Design the case that holds a wrist joint's motor and brake inside a Ø55 housing bore; 800 a year. z = 0 is the gear's rear face, z runs rearward.

- Front: a Ø49.99 plate, z 0 to 5, has radial M2 threads at z = 2.5, at 0°, 120° and 240°. Cover the gear, also Ø49.99, up to a shoulder at z = −9, but keep clear of that shoulder.
- Stator: Ø50, iron z 11 to 19, windings Ø44 to z = 24.5. It must shed its heat.
- Shaft bearing: 15 × 21 × 4 from z = 25, sliding, with a shim of about 0.75 behind it; thrust 80 N.
- Brake, 0.4 N m, on a face at z = 31: six M2 screws on Ø34, every 60° from 30°.
- Three M2 posts on Ø50.6 at 30°, 150° and 270°, with 5 mm studs.
- Cables pass at 90°, outside radius 20, in a strip 10 wide.
- Cap ribs, 8 wide, at 200° and 340° reach in to radius 24.5 and forward to z = 23.

Heat and concentric bores decide this part. I turn it from 6061-T6, which conducts well and lets the stator be bonded straight into the Ø50 bore.

The outside is Ø54.84, so it slides freely into the housing and leaves a 2.4 mm wall. The front edge ends at z = −8.7, 0.3 mm short of the shoulder, so that only the three countersunk radial screws hold the case. Behind the iron the bore narrows to Ø45, which stops the stator and clears the windings by 0.5 mm.

The 6 mm end wall carries the M2 threads for the brake. Its Ø21.01 seat lets the bearing slide, and a 1.2 mm lip behind the shim takes the thrust: 80 N over π × 21 × 1.2 mm is about 1 MPa.

An 11 mm notch, open to the rear from z = 20, lets the cables out. Two flats 24.1 mm from the axis clear the cap's ribs by 0.4 mm.

The part in CadQuery (millimetres):

```python
"""Small motor case."""

from math import cos, radians, sin
import cadquery as cq

LEAD = 0.5  # lead-in chamfer
EDGE = 0.3  # broken edge
LOCATE = 0.01  # play of the pilots that centre a strain wave gear, and of a bearing's sliding ring
PITCH = 0.4
CLEARANCE = 2.4
FLAT_HEAD = 2.24  # ISO 10642: head over shank
DRILL_POINT = 0.3  # height of a 118 degree point over its diameter
POST_THREAD = 5

# z runs from the turning seam toward the cap, y toward the housing's branch.
post_circle = 50.6  # the cap's screws
small = 2  # thread of posts and cap screws
bore = 55
gear = 50  # outside of circular spline and stator
spline = 6
plate = 5
case_screw = 2
motor = 19
winding = 5.5
ball_outside = 21  # 6702, behind the rotor
brake_outside, brake_circle = 40, 34

BALL_WIDTH = 4
CASE_END = 6
AIR = 0.5
PILOT = 3
NOTCH = 11
SHIM_ROOM = 0.8
CASE_RELIEF = 0.3  # ahead of the motor case, so that the gear's screws do not load the case's
POST_ANGLES = (30, 150, 270)
RIB_ANGLES = (60, 120, 200, 340)
RIB_DEPTH = 3


def polar(radius, angle, z=0):
    return cq.Vector(radius * cos(radians(angle)), radius * sin(radians(angle)), z)


# How near to the axis motor case and board make way for the ribs.
rib_room = bore / 2 - RIB_DEPTH - 0.4
motor_room = plate + motor + 2 * AIR
case_end = motor_room + CASE_END
stack_end = plate + AIR + motor - winding  # of the stator's iron and the magnets
case_angles = (0, 120, 240)  # between the gear screws
seat = (ball_outside + LOCATE) / 2  # the rotor's bearings are pressed on the shaft, and slide in their seats
winding_diameter = gear - 6

# The output bearing centres the cartridge; gear ring and motor case go in freely.
out = bore / 2 - 0.08
step = winding_diameter / 2 + AIR
front = CASE_RELIEF - spline - PILOT
floor = motor_room + BALL_WIDTH + SHIM_ROOM

case = (
    cq.Workplane("XZ")
    .polyline([
        (gear / 2 + LEAD, front),
        (out - EDGE, front),
        (out, front + EDGE),
        (out, case_end - EDGE),
        (out - EDGE, case_end),
        (seat - 1, case_end),
        (seat - 1, floor),
        (seat, floor),
        (seat, motor_room + EDGE),
        (seat + EDGE, motor_room),
        (step, motor_room),
        (step, stack_end),
        (gear / 2, stack_end),
        (gear / 2, front + LEAD),
    ])
    .close()
    .revolve(360, (0, 0, 0), (0, 1, 0))
)

# Where the notch for the leads and the loom begins: y and z.
notch_y, notch_z = brake_outside / 2, stack_end + 1
notch = (
    cq.Workplane("XY")
    .box(NOTCH, 20, case_end - notch_z, centered=(True, False, False))
    .edges("|Z")
    .fillet(2.5)
    .translate((0, notch_y, notch_z))
)
case = case.cut(notch)

# For those ribs of the cap that reach down beside the case.
flat = (
    cq.Workplane("XY")
    .box(10, bore, case_end - notch_z, centered=(False, True, False))
    .translate((rib_room, 0, notch_z))
)
for a in RIB_ANGLES:
    if a > 180:
        case = case.cut(flat.rotate((0, 0, 0), (0, 0, 1), a))

# Between the board's screws: the brake holds the arm while a board is changed.
case = (
    case.copyWorkplane(cq.Workplane("XY", origin=(0, 0, case_end)))
    .polarArray(brake_circle / 2, POST_ANGLES[0], 360, 6)
    .hole(small, CASE_END)
)

# Tapped holes for the cap's posts
thread = POST_THREAD + 1
deep, core = thread + 2 * PITCH, small - PITCH
tapped = (
    cq.Workplane("XZ")
    .polyline([
        (0, 0.5),
        (small / 2, 0.5),
        (small / 2, -thread),
        (core / 2, -thread),
        (core / 2, -deep),
        (0, -deep - DRILL_POINT * core),
    ])
    .close()
    .revolve(360, (0, 0, 0), (0, 1, 0))
)
for a in POST_ANGLES:
    case = case.cut(tapped.translate(polar(post_circle / 2, a, case_end)))

# Countersunk screws from the side
for a in case_angles:
    side = cq.Plane(origin=polar(out, a, plate / 2), xDir=(0, 0, 1), normal=polar(1, a))
    case = (
        case.copyWorkplane(cq.Workplane(side))
        .pushPoints([(0, 0)])
        .cskHole(CLEARANCE, FLAT_HEAD * case_screw + 2 * 0.2, 90, depth=out - gear / 2 + 0.5)
    )

result = case
```
